Until a motor is installed, its bare shaft needs cover against knocks, rust and fingers. The fitter pulls the cover off by hand and throws it away.

Distances run forward from the mounting face, along the shaft's axis.

- Shaft: 14 mm across, its end at 30 mm, with a 60° centre hole 8 mm wide at the mouth.
- Key: 5 mm wide, from 8 to 28 mm, standing up to 9 mm from the axis. It is already fitted.
- A boss with a rubber seal surrounds the shaft up to 2 mm. The cover must not press on it.
- It must stay on in transit and come off without tools.
- Nothing limits it in front.
- 20,000 a year, at the lowest cost.

A soft plastic grips by its own stretch, so one moulding in TPE does the job with no clip. It parts at its mouth, and the soft wall strips off the core.

The bore is 13.65 mm at the shaft's tip, 0.35 under the shaft, and widens by about 1 mm toward the mouth. Only the tip is gripped, so the cap slides on easily and tightens at the end. A ridge along one side makes room for the key: at the mouth the channel is 5.8 mm wide and reaches 9.4 mm from the axis.

The mouth flares to 23.4 mm and gives fingers an edge to pull. It stops 2.6 mm from the mounting face, 0.6 mm clear of the boss. In the closed end a dimple keeps the middle near 1 mm thick, with 1.8 mm in the ring round it, and its inner cone lies in the shaft's centre hole.

The model, in FreeCAD:

```python
"""Shaft cap. z = 0 is the mounting face and z runs to the rear, so the cap lies at negative z. The key is on +x."""

import math
import FreeCAD as App
import Part
from FreeCAD import Vector

SHAFT_D = 14
SHAFT_OUT = 30
KEY_W = 5
KEY_FLOOR = 4
CENTRE_D = 8
GUARD_END, GUARD_D, GUARD_ROOT_D, GUARD_FLARE_D = -31.8, 17, 18, 23.4
GUARD_FLARE, GUARD_RIM, GUARD_MOUTH = -6.5, -3.6, -2.6
GUARD_KEY, GUARD_KEY_W, GUARD_DIMPLE_D, GUARD_DIMPLE = 11, 7.4, 6.8, 2.6
GUARD_GRIP, GUARD_WALL = 0.35, 1


def revolved(*points):
    """A round feature, from its (radius, z) corners; a third number rounds that corner."""
    corners = [Vector(p[0], 0, p[1]) for p in points]
    edges, starts, ends = [], [], []
    arcs = []
    for i, point in enumerate(points):
        corner = corners[i]
        if len(point) < 3:
            starts.append(corner)
            ends.append(corner)
            arcs.append(None)
            continue
        radius = point[2]
        before = (corners[i - 1] - corner).normalize()
        after = (corners[(i + 1) % len(corners)] - corner).normalize()
        half = before.getAngle(after) / 2
        start = corner + before * (radius / math.tan(half))
        end = corner + after * (radius / math.tan(half))
        middle = corner + (before + after).normalize() * (radius / math.sin(half) - radius)
        starts.append(start)
        ends.append(end)
        arcs.append(Part.Arc(start, middle, end).toShape())
    for i, arc in enumerate(arcs):
        if arc:
            edges.append(arc)
        edges.append(Part.LineSegment(ends[i], starts[(i + 1) % len(starts)]).toShape())
    return Part.Face(Part.Wire(edges)).revolve(Vector(0, 0, 0), Vector(0, 0, 1), 360)


def rounded_rectangle(x, z, length, width, radius):
    """The wire of a rounded rectangle centred on (x, 0, z)."""
    dx, dy = length / 2 - radius, width / 2 - radius
    centres = [(x + dx, dy), (x - dx, dy), (x - dx, -dy), (x + dx, -dy)]
    arcs = []
    for i, (cx, cy) in enumerate(centres):
        arcs.append([
            Vector(cx + radius * math.cos(math.radians(a)), cy + radius * math.sin(math.radians(a)), z)
            for a in (90 * i, 90 * i + 45, 90 * i + 90)
        ])
    edges = []
    for i, arc in enumerate(arcs):
        edges.append(Part.Arc(*arc).toShape())
        edges.append(Part.LineSegment(arc[2], arcs[(i + 1) % 4][0]).toShape())
    return Part.Wire(edges)


def tapered_block(x, top, bottom, length, width, radius, taper):
    """A rounded block that narrows by the taper angle from top to bottom."""
    inset = (top - bottom) * math.tan(math.radians(taper))
    return Part.makeLoft([
        rounded_rectangle(x, top, length, width, radius),
        rounded_rectangle(x, bottom, length - 2 * inset, width - 2 * inset, radius - inset),
    ], True, True)


grip, wall = (SHAFT_D - GUARD_GRIP) / 2, GUARD_WALL
dimple, floor, mouth = GUARD_DIMPLE_D / 2, GUARD_END + GUARD_DIMPLE, GUARD_FLARE_D / 2

cap = revolved((0, GUARD_END), (GUARD_D / 2 - 0.5, GUARD_END), (GUARD_D / 2, GUARD_END + 0.5), (GUARD_ROOT_D / 2, GUARD_FLARE, 1), (mouth - 0.05, GUARD_RIM), (mouth, GUARD_MOUTH), (0, GUARD_MOUTH))
key = tapered_block(GUARD_KEY / 2, GUARD_RIM, GUARD_END, GUARD_KEY, GUARD_KEY_W + 0.4, 1.5, 0.6)
cap = cap.fuse(key).removeSplitter()
key_room = tapered_block(KEY_FLOOR + KEY_W / 2, GUARD_MOUTH, -SHAFT_OUT, KEY_W + 0.8, KEY_W + 0.8, 0.6, 0.6)
cap = cap.cut(key_room)
# the bore grips the shaft's tip, and the dimple's cone lies in its centre hole
bore = revolved((0, floor + wall), (dimple - 0.6, floor + wall), (CENTRE_D / 2 - 0.15, -SHAFT_OUT, 0.3), (grip, -SHAFT_OUT, 0.4), (grip + 0.5, GUARD_FLARE + 0.6), (mouth - 1.4, GUARD_MOUTH), (0, GUARD_MOUTH))
cap = cap.cut(bore)
cap = cap.cut(revolved((0, GUARD_END), (dimple, GUARD_END), (dimple - 1.2, floor, 0.5), (0, floor)))

result = cap.removeSplitter()
Part.show(result)
```
